- Keeps a toy quadcopter's rotor off walls. Heights are from the floor, distances from the motor's axis; "outward" points away from the craft's centre.
- Propeller: 28 mm radius, lowest point of the blades 29.6 high; its 3.5 mm hub reaches down to 28.
- Seat: a round sleeve, 8.8 mm across at its top (27.9 high), widening 0.8 degrees a side down to a shoulder at 22.
- Inward of the axis the arm has a window from 6.3 to 8.2 mm out, 3 mm wide, through a back 21.3 high. The window's face nearer the motor ends below in an edge 15.8 high, free to hook under.
- Flat walls can meet the guard anywhere up to 45 degrees either side of outward. The craft weighs 38 g and bumps at 1 m/s.
- Stay within 43 mm of the axis and under 40 high.
- It must come off at a firm pull and go back by hand. 800,000 a year.

Walls arrive within 45 degrees of outward, so the rail sweeps 56 degrees each way and stops there to save weight. It stands at 33.8 mm radius, 5.2 mm clear of the blade tips, with a knob at each end.

Polypropylene suits a part that must flex and snap. Three spokes run 4 mm below the blades and turn up into the rail. They are 4.5 mm wide and 2.2 deep, growing to 3 at the root, where a bump would otherwise tip them toward the blade. The bump sets their width: 38 g at 1 m/s carries 19 mJ. A middle spoke only 1.4 mm wide, hit head-on, would give about 0.5 mm per newton, so the force would peak at about 9 N, and about 5 N would start to bend it for good. At 4.5 mm it gives about 0.14 mm per newton and bears about 18 N, and the bump peaks at about 17 N, with the guards' own extra weight counted. The margin is thin, though the sum leaves out the rail and the arm, which take a share. The width costs some 0.6 g on each guard, which brings the craft to about 40 g, and the spokes cover about an eighth of the propeller's disc, which costs some lift.

The collar's bore is 0.02 mm under the sleeve, and its lip rests on the sleeve's top round a 6 mm eye that clears the hub. A tail carries a peg into the arm's window, which stops the guard turning. The peg's barb has a 30 degree slope, so it lets go at a firm pull. A window through the tail lets the mould form the barb without a slide.

The model, in FreeCAD:

```python
"""Guard."""

import math
import FreeCAD as App
import Part
from FreeCAD import Vector

ROTOR_SPACING = 64
ARM_REACH = ROTOR_SPACING / math.sqrt(2)
ROTOR_Z = 31
WALL = 1.0
DRAFT = 1.0
SHUT_OFF = 3  # lean of the faces on which a blade of the mould shuts on its core
LEAD_IN = 0.3
PLAY = 0.15  # between moulded faces that must clear each other
POD_TOP_Z = 22
MOTOR_TOP_Z = 27
SLEEVE_D = 8.8
SLEEVE_LIP = 0.8
SLEEVE_TOP_Z, SLEEVE_DRAFT = MOTOR_TOP_Z + 0.1 + SLEEVE_LIP, 0.8
HOOK_AT = 37.1
BARB_LAND = 0.4
KEYHOLE_L = 1.8
KEEPER_Z = 15.8  # lower edge of the tab that the guard's peg hooks under
COLLAR_D, COLLAR_FOOT_Z, COLLAR_LIP, COLLAR_EYE_D = 10.5, POD_TOP_Z + PLAY, 0.7, 6
COLLAR_TOP_Z, COLLAR_GRIP = SLEEVE_TOP_Z + COLLAR_LIP, 0.02  # it slides onto the pod's sleeve, and doesn't touch the motor
RAIL_R, RAIL_T, RAIL_H, RAIL_END_H, RAIL_SWEEP = 33.8, 1.2, 3.0, 1.4, 112
KNOB_D, KNOB_R = 2.9, 32.9
SPOKE_TOP_Z, SPOKE_W, SPOKE_H, SPOKE_ROOT_H, SPOKE_EDGE = 25.6, 4.5, 2.2, 3.0, 0.3  # wide enough for one spoke to spring back from a bump; deepest at the root, to keep clear of the blade
SPOKE_ANGLE, SPOKE_BEND_AT = 40, 25
GUARD_SEAM_Z = SPOKE_TOP_Z - 0.6
BRACE_R, BRACE_H = 10.8, 1.3
TAIL_L, TAIL_W, TAIL_END_H = 8.6, 4.4, 1.4
PEG_X, PEG_T, PEG_W, PEG_BARB_W = HOOK_AT + KEYHOLE_L - 0.1 - ARM_REACH, 0.9, 2.6, 1.4  # PEG_X: the face with the barb
PEG_BARB, PEG_SLOPE, HEEL_Z = 0.75, 30, 20.6  # the slope lets the guard go at a firm pull; the peg bends below its heel

ORIGIN, UP = Vector(0, 0, 0), Vector(0, 0, 1)


def sin(degrees):
    return math.sin(math.radians(degrees))


def cos(degrees):
    return math.cos(math.radians(degrees))


def tan(degrees):
    return math.tan(math.radians(degrees))


def upright(profile):
    """A face in the XZ plane, from (x, z) corners."""
    points = [Vector(x, 0, z) for x, z in profile]
    return Part.Face(Part.makePolygon(points + points[:1]))


def slab(face, width):
    """An upright face thickened to a width, half to each side."""
    return face.translated(Vector(0, -width / 2, 0)).extrude(Vector(0, width, 0))


def rectangle(x_min, x_max, width, z):
    """A level outline, centred on the arm."""
    y = width / 2
    return Part.makePolygon([Vector(x_min, -y, z), Vector(x_max, -y, z), Vector(x_max, y, z), Vector(x_min, y, z), Vector(x_min, -y, z)])


def revolved(at, profile):
    """A boss or a hole about an upright axis on the arm, from (radius, z) corners whose two ends are joined to that axis."""
    face = upright([(at, profile[0][1])] + [(at + r, z) for r, z in profile] + [(at, profile[-1][1])])
    return face.revolve(Vector(at, 0, 0), UP, 360)


def peg_window():
    """Cutter through the tail; it forms the sloped top of the peg's barb."""
    low = KEEPER_Z - WALL
    lean, draft = (COLLAR_FOOT_Z - low) * tan(SHUT_OFF), (COLLAR_FOOT_Z - low) * tan(DRAFT / 2)
    spread = (ROTOR_Z - COLLAR_FOOT_Z) * tan(DRAFT / 2)
    x_min, x_max, width = PEG_X - draft, PEG_X + PEG_BARB + lean, PEG_BARB_W + 2 * lean
    foot = rectangle(PEG_X, PEG_X + PEG_BARB, PEG_BARB_W, low)
    middle = rectangle(x_min, x_max, width, COLLAR_FOOT_Z)  # the tail has a window for this
    top = rectangle(x_min - spread, x_max + spread, width + 2 * spread, ROTOR_Z)
    cutter = Part.makeLoft([foot, middle], True, True).fuse(Part.makeLoft([middle, top], True, True))
    back, front = PEG_X - WALL, PEG_X + 2 * WALL
    slope_end = KEEPER_Z - 2 * WALL * tan(PEG_SLOPE)
    below = upright([(back, KEEPER_Z + WALL * tan(PEG_SLOPE)), (front, slope_end), (back, slope_end)])
    return cutter.cut(slab(below, 2 * PEG_BARB_W)).removeSplitter()


def bend(start, end):
    """An arc in the XZ plane that leaves its start along +x."""
    dx, dz = end.x - start.x, end.z - start.z
    radius, half = (dx ** 2 + dz ** 2) / (2 * dz), math.atan2(dz, dx)
    middle = start + Vector(radius * math.sin(half), 0, radius * (1 - math.cos(half)))
    return Part.Arc(start, middle, end).toShape()


def spoke():
    """Runs along +x under the blades, deepest at the collar, and turns up into the rail."""
    root, inner = SLEEVE_D / 2, RAIL_R - RAIL_T / 2  # far enough in for the root's corners to end inside the collar
    top, under = Vector(SPOKE_BEND_AT, 0, SPOKE_TOP_Z), Vector(SPOKE_BEND_AT + WALL, 0, SPOKE_TOP_Z - SPOKE_H)
    upper_end, lower_end = Vector(inner + 0.1, 0, ROTOR_Z + 0.4), Vector(inner + RAIL_T - 0.1, 0, ROTOR_Z - 0.4)
    straight = Part.makePolygon([top, Vector(root, 0, SPOKE_TOP_Z), Vector(root, 0, SPOKE_TOP_Z - SPOKE_ROOT_H), under])
    outline = Part.Wire(straight.Edges + [bend(under, lower_end), Part.LineSegment(lower_end, upper_end).toShape(), bend(top, upper_end)])
    bar = slab(Part.Face(outline), SPOKE_W)
    return bar.makeChamfer(SPOKE_EDGE, [e for e in bar.Edges if e.Length > 2 * SPOKE_ROOT_H])


def rail_section(height):
    """Rounded outline of the rail, in the XZ plane."""
    r = RAIL_T / 3
    x, z = RAIL_T / 2 - r, height / 2 - r
    arcs = []
    for i, (side, end) in enumerate([(1, 1), (-1, 1), (-1, -1), (1, -1)]):
        centre = Vector(RAIL_R + side * x, 0, ROTOR_Z + end * z)
        arcs.append(Part.Arc(*[centre + Vector(r * cos(a), 0, r * sin(a)) for a in (90 * i, 90 * i + 45, 90 * i + 90)]))
    edges = []
    for arc, following in zip(arcs, arcs[1:] + arcs[:1]):
        edges += [arc.toShape(), Part.LineSegment(arc.EndPoint, following.StartPoint).toShape()]
    return Part.Wire(edges)


bore, bar, window = (SLEEVE_D - COLLAR_GRIP) / 2, spoke(), peg_window()

# the rail: highest in the middle
sections = [rail_section(RAIL_H - (RAIL_H - RAIL_END_H) * (k / 6) ** 2).rotated(ORIGIN, UP, RAIL_SWEEP * k / 12) for k in range(-6, 7)]
rail = Part.makeLoft(sections, True, False, False, 8)
knob = Part.makeSphere(KNOB_D / 2, Vector(-KNOB_R, 0, ROTOR_Z))
knobs = [knob.rotated(ORIGIN, UP, 180 + angle) for angle in (-RAIL_SWEEP / 2, RAIL_SWEEP / 2)]
spokes = [bar.rotated(ORIGIN, UP, angle) for angle in (-SPOKE_ANGLE, 0, SPOKE_ANGLE)]

brace_top = SPOKE_TOP_Z - LEAD_IN / 2
brace_in, brace_out = BRACE_R - RAIL_T / 2, BRACE_R + RAIL_T / 2
brace = upright([(brace_in, brace_top - BRACE_H), (brace_out, brace_top - BRACE_H), (brace_out, brace_top), (brace_in, brace_top)])
brace = brace.revolve(ORIGIN, UP, 2 * SPOKE_ANGLE).rotated(ORIGIN, UP, -SPOKE_ANGLE)

# the tail
tail = slab(upright([(-bore, COLLAR_FOOT_Z), (-bore, SPOKE_TOP_Z + WALL / 2), (-TAIL_L, COLLAR_FOOT_Z + TAIL_END_H), (-TAIL_L, COLLAR_FOOT_Z)]), TAIL_W)
tail = tail.makeFillet(TAIL_W / 4, [e for e in tail.Edges if e.CenterOfMass.x < -TAIL_L + 0.01 and e.BoundBox.ZLength > 0.5])

# its peg keeps the guard from turning, and hooks it to the arm
land = KEEPER_Z - PEG_BARB * tan(PEG_SLOPE) - BARB_LAND
tip = land - 1.2 * WALL
spread = (COLLAR_FOOT_Z - tip) * tan(DRAFT / 2)
peg = Part.makeLoft([rectangle(PEG_X - PEG_T, PEG_X, PEG_W, tip),
                     rectangle(PEG_X - PEG_T - spread, PEG_X + spread, PEG_W + 2 * spread, COLLAR_FOOT_Z)], True, True)
peg = peg.makeChamfer(LEAD_IN, [e for e in peg.Edges if e.CenterOfMass.z < tip + 0.01 and e.BoundBox.XLength > 0.5])
barb = slab(upright([(PEG_X, tip), (PEG_X + PEG_BARB, land), (PEG_X + PEG_BARB, KEEPER_Z), (PEG_X, KEEPER_Z)]), PEG_BARB_W)

# the heel fills the keyhole and keeps the barb under its keeper
back, arm = HOOK_AT + PLAY / 2 - ARM_REACH, PEG_X - PEG_T / 2
heel = slab(upright([(back, COLLAR_FOOT_Z), (back, HEEL_Z + LEAD_IN), (back + LEAD_IN, HEEL_Z), (arm, HEEL_Z), (arm, COLLAR_FOOT_Z)]), PEG_W)
tail = tail.fuse(peg).fuse(barb).fuse(heel).removeSplitter().cut(window)

collar = revolved(0, [(COLLAR_D / 2 - 0.03, COLLAR_FOOT_Z), (COLLAR_D / 2, GUARD_SEAM_Z), (COLLAR_D / 2 - 0.03, COLLAR_TOP_Z)])
collar = collar.makeFillet(COLLAR_LIP, [e for e in collar.Edges if e.CenterOfMass.z > COLLAR_TOP_Z - 0.01])


def fit(z):
    return bore + (SLEEVE_TOP_Z - z) * tan(SLEEVE_DRAFT), z


socket = revolved(0, [(fit(COLLAR_FOOT_Z)[0] + LEAD_IN, COLLAR_FOOT_Z), fit(COLLAR_FOOT_Z + 2 * LEAD_IN), fit(SLEEVE_TOP_Z), (COLLAR_EYE_D / 2, SLEEVE_TOP_Z),
                      (COLLAR_EYE_D / 2, COLLAR_TOP_Z)])
guard = rail.multiFuse(knobs + spokes + [brace, tail, collar]).removeSplitter()

result = guard.cut(socket).removeSplitter()
Part.show(result)
```
